This is the inboard half of a robot vacuum cleaner's right wheel arm, which holds motor and gears. Measure from the arm's pivot axis and a plane 1 mm outboard of the wheel. The motor lies inboard on the pivot axis: 24.4 mm across, 30.8 long, two M3 holes 17 apart. Behind the pivot come 2 mm gear pins at 16.2 and 32.4 mm and a 6 x 10 x 6 axle bush at 52.2, with a gear 33.2 across. The wheel on this axle is hollow toward the case, 58 mm across, and its hub ends 5.2 mm inboard. A cover closes the case 7.5 mm outboard.

The arm swings 39° in two seats: 28.6 mm bore at 22 to 25 mm inboard, 28.95 at 0 to 4. A spring pulls 15 N at 29.5 mm from the pivot, 105.5° up from the line to the axle. At full drop, 35° below level, the arm needs a stop and must press a switch. For the stop the chassis has an edge 6.9 mm behind the pivot axis and 25 to 27 below it; the pressed switch lever lies 3.5 mm ahead of the axis, 17 to 20 below it and from 3 mm outboard. The wheel brings 12.3 N and 0.6 N m, among hair and dust. 100,000 a year.

The case must hold three gear centres true while wheel and spring pull on it, so it is moulded in PA6 with 30 % glass.

Since the motor lies on the pivot axis, its housing can be the pivot. A sleeve 26 mm long surrounds the motor and runs in both seats. It is 28.6 mm across at the case and 28.15 at its end; with the stepped bores, that draft leaves about 0.4 mm of play in each seat.

The walls round the gears are 1.4 mm. The end round the axle has a radius of 18.4 mm, which clears the large gear by about 0.4. The axle bush is pressed between eight crush ribs that take up moulding scatter, and the gear pins stand in blind holes. The spring lever is 3 mm thick with a 2.4 mm eye. One of the three screw lugs, 6.6 mm across, is also the drop stop, and a small finger works the switch. The mould parts at the case floor, with the sleeve in the cavity half. Only under the spring lever must the parting step up 4.5 mm. There the cavity half forms the case wall too, and the draft of the wall elsewhere would leave an undercut of about 0.05 mm. So under the lever a patch, at most 0.16 mm proud of the wall, turns the 0.7° round. Its ends slope by 5°, as the mould's step needs to shut off without rubbing.

CAD program (CadQuery, mm):

```python
"""Right gear case. From the pivot axis x runs to the axle; z runs outboard from the plane beside the wheel. Up is +y in the sizes and the left case, and -y once that is mirrored into the right one."""

import math
import cadquery as cq

CRUSH = 0.2
SMALL_PILOT = 1.75
PIVOT_Y = 53
PIVOT_Z = 32
ARM_DROP = 35
MODULE = 0.6
PINION_TEETH, STEP_TEETH, AXLE_TEETH = 12, 42, 54
STEP = MODULE * (PINION_TEETH + STEP_TEETH) / 2
ARM = 2 * STEP + MODULE * (PINION_TEETH + AXLE_TEETH) / 2
CASE_LOBES = [(0, 0, 14.6), (ARM, 0, 18.4)]
CASE_WALL = 1.4
CASE_SEAM = 7.5
CASE_SCREWS, CASE_LUG = [(23.5, -15.8), (39.3, 15.5), (-9.8, 0)], 6.6  # the first one's lug is the drop stop
STEP_GEAR_Z = (5.4, 1.8)
STEP_PIN_Z = (2, -1)
GEAR_PIN = (2, 11.8)
SLEEVE, SLEEVE_LENGTH = 28.6, 26
SPRING_LEVER = 29.5
SPRING_LEAN = 105.5
LEVER_Z = 4.5
EYE_R = 3
FINGER_Y, FINGER_Z = 55, (15.4, 12)  # works the drop switch
WHEEL_MOTOR = dict(d=24.4, length=30.8, boss=6.4, shaft=2, reach=12.6, screws=8.5, depth=3.5, seat=2)  # size 370


def tan(degrees):
    return math.tan(math.radians(degrees))


def polar(radius, degrees, about=(0, 0)):
    return about[0] + radius * math.cos(math.radians(degrees)), about[1] + radius * math.sin(math.radians(degrees))


def bearing(a, b):
    return math.degrees(math.atan2(b[1] - a[1], b[0] - a[0]))


def pad(circles, z0, z1, grow=0, draft=1):
    """The outline that wraps two circles (x, y, radius), grown all round at z0 and drawn to z1; it narrows on the way by the draft."""
    a, b = circles
    turn = bearing(a, b)
    lean = math.degrees(math.acos((a[2] - b[2]) / math.dist(a[:2], b[:2])))
    ra, rb = a[2] + grow, b[2] + grow
    return (
        cq.Workplane("XY", origin=(0, 0, z0))
        .moveTo(*polar(ra, turn + lean, a))
        .threePointArc(polar(ra, turn + 180, a), polar(ra, turn - lean, a))
        .lineTo(*polar(rb, turn - lean, b))
        .threePointArc(polar(rb, turn, b), polar(rb, turn + lean, b))
        .close()
        .extrude(z1 - z0, taper=draft)
    )


def post(at, d, z0, z1, draft=0.5):
    """A round boss or pin, d across at z0."""
    length = abs(z1 - z0)
    start, way = cq.Vector(at[0], at[1], z0), cq.Vector(0, 0, math.copysign(1, z1 - z0))
    if draft:
        return cq.Workplane(obj=cq.Solid.makeCone(d / 2, d / 2 - length * tan(draft), length, start, way))
    return cq.Workplane(obj=cq.Solid.makeCylinder(d / 2, length, start, way))


def hole(at, d, z0, z1):
    return post(at, d, z0, z1, 0)


def ribbed_seat(at, d, z0, z1):
    """The room for a bush or bearing, d across, with eight sharp ribs that take up a moulding's scatter in a press fit."""
    seat = hole(at, d + 0.1, z0, z1)
    crest, root = d - CRUSH, d + 0.5
    half = math.degrees(1.4 / root)
    for k in range(8):
        angle = 45 * k + 22.5
        rib = (
            cq.Workplane("XY", origin=(0, 0, z0))
            .polyline([polar(crest / 2, angle, at), polar(root / 2, angle - half, at), polar(root / 2, angle + half, at)])
            .close()
            .extrude(z1 - z0)
        )
        seat = seat.cut(rib)
    return seat


def off_arm(y, z):
    """The point of the arm that lies at (y, z) in the robot at full drop; y runs forward, z up from the floor."""
    return polar(math.dist((y, z), (PIVOT_Y, PIVOT_Z)), bearing((y, PIVOT_Z), (PIVOT_Y, z)) + ARM_DROP)


SPRING_EYE = polar(SPRING_LEVER, SPRING_LEAN)
LEVER_LOBES = [(*polar(12, SPRING_LEAN), 5.5), (*SPRING_EYE, EYE_R)]


def case_body(z0, z1, depth=0):
    return pad(CASE_LOBES, z0, z1, -depth, 0.7)


def make_left_gear_case():
    """The inboard half of the arm: it carries the motor in a sleeve, which is the arm's pivot."""
    motor, floor = WHEEL_MOTOR, CASE_WALL + 0.1
    case = (
        case_body(0, CASE_SEAM)
        .union(post((0, 0), SLEEVE, 0, -SLEEVE_LENGTH))
        .union(post((ARM, 0), 13.2, 0, -4.5, 1))
        .union(post((2 * STEP, 0), 5.2, 0, STEP_PIN_Z[1] - 1.2, 1))
        .cut(case_body(CASE_SEAM, floor, CASE_WALL))
        .cut(post((0, 0), motor["d"] + 0.8, -SLEEVE_LENGTH, 0))
    )
    for at in CASE_SCREWS:
        case = case.union(post(at, CASE_LUG if at[1] else 5, 0, CASE_SEAM, 0.7))

    # spring lever with its eye, the finger for the drop switch and seats for the motor's screws
    cavity = case_body(CASE_SEAM + 1, -1, CASE_WALL - 0.2)
    lever = pad(LEVER_LOBES, LEVER_Z, CASE_SEAM, draft=0).cut(cavity).cut(hole(SPRING_EYE, 2.4, 0, 9))
    case = case.union(lever)
    # turns the wall's draft round under the lever, for the cavity half
    skirt = pad(LEVER_LOBES, 0, LEVER_Z, LEVER_Z * tan(5), 5).intersect(case_body(LEVER_Z, 0, -0.1)).cut(cavity)
    case = case.union(skirt)
    case = case.union(pad([(*off_arm(FINGER_Y, z), 1.5) for z in FINGER_Z], 0, 6.5, draft=0.5))
    for way in (-1, 1):
        case = case.union(hole((0, way * motor["screws"]), 6.4, floor, motor["seat"]))
    for k, z in enumerate(STEP_GEAR_Z, 1):
        case = case.union(post((STEP * k, 0), 5, floor, z - 0.15, 1))

    case = case.cut(hole((0, 0), motor["boss"] + 0.1, -1, 3)).cut(ribbed_seat((ARM, 0), 10, -4.6, 3))
    for way in (-1, 1):
        case = case.cut(hole((0, way * motor["screws"]), 3.2, -1, 3))
    for k, z in enumerate(STEP_PIN_Z, 1):
        case = case.cut(hole((STEP * k, 0), GEAR_PIN[0] + 0.02, z, 9))
    for at in CASE_SCREWS:
        case = case.cut(hole(at, SMALL_PILOT, 1.2, 9))
    return case


result = make_left_gear_case().mirror("XZ")
```
